- Backs a leather strap up to 70 mm wide while a fixed blade, parallel to it, shaves the strap's other face. It must turn freely as the strap is pulled by hand.
- Datum: middle of the roller's axis.
- Runs on two shielded ball bearings, 7 x 11 x 3 mm, one at each end. Their inner rings are 8.2 mm across and sit on a fixed axle, which is 8 mm thick between them.
- The arms that carry the axle have their inner faces at ±54.6 mm.
- At the thinnest setting the blade's edge is 6.8 mm from the axis.
- Load: 75 N across the axis. The strap must come out even to 0.1 mm.
- Leather may be damp and must not be stained.
- 3,000 a year.

Evenness is the main demand, so the outside has to be straight, round and true to the bearings. I start from ground 304 stainless tube, 13 mm outside, and hold it in a collet while the bearing seats are bored, so that both run true to the ground surface.

The 9 mm bore clears the axle by 0.5 mm all round. The seats are 10.99 mm, a light press for the outer rings, and 3 mm deep, so the bearings end flush. Each seat ends in a 1 mm shoulder that touches only the outer ring, since the inner one is smaller than the bore. The wall outside the seats is 1 mm.

At 107.2 mm long it stays 1 mm clear of each arm. With 75 N in the middle of 104 mm between bearings it bends less than 0.01 mm, a tenth of what is allowed. The end rims have 0.2 mm chamfers.

The part in FreeCAD (millimetres):

```python
"""Roller."""

import FreeCAD as App
import Part
from FreeCAD import Vector

WASHER_T = 1
UPRIGHT_T = 6
UPRIGHT_X = 50.5
UPRIGHT_OUT = UPRIGHT_X + UPRIGHT_T / 2
PIVOT_PLAY = 0.1  # sideways play on each side of an arm, so that it swings freely
ARM_IN = UPRIGHT_OUT + WASHER_T + PIVOT_PLAY
ROLLER_D, ROLLER_BORE, ROLLER_GAP, CHAMFER = 13, 9, 1, 0.2
ROLLER_L = 2 * (ARM_IN - ROLLER_GAP)
BEARING_D = 11
BEARING_W = 3
SEAT_D = BEARING_D - 0.01

bottom = Vector(0, 0, -ROLLER_L / 2)
top = Vector(0, 0, ROLLER_L / 2)

roller = Part.makeCylinder(ROLLER_D / 2, ROLLER_L, bottom)
roller = roller.cut(Part.makeCylinder(ROLLER_BORE / 2, ROLLER_L, bottom))
roller = roller.cut(Part.makeCylinder(SEAT_D / 2, BEARING_W, top, Vector(0, 0, -1)))
roller = roller.cut(Part.makeCylinder(SEAT_D / 2, BEARING_W, bottom))
roller = roller.removeSplitter()

end_edges = [
    e for e in roller.Edges
    if all(abs(abs(v.Z) - ROLLER_L / 2) < 1e-6 for v in e.Vertexes)
]
roller = roller.makeChamfer(CHAMFER, end_edges)

result = roller
Part.show(result)
```
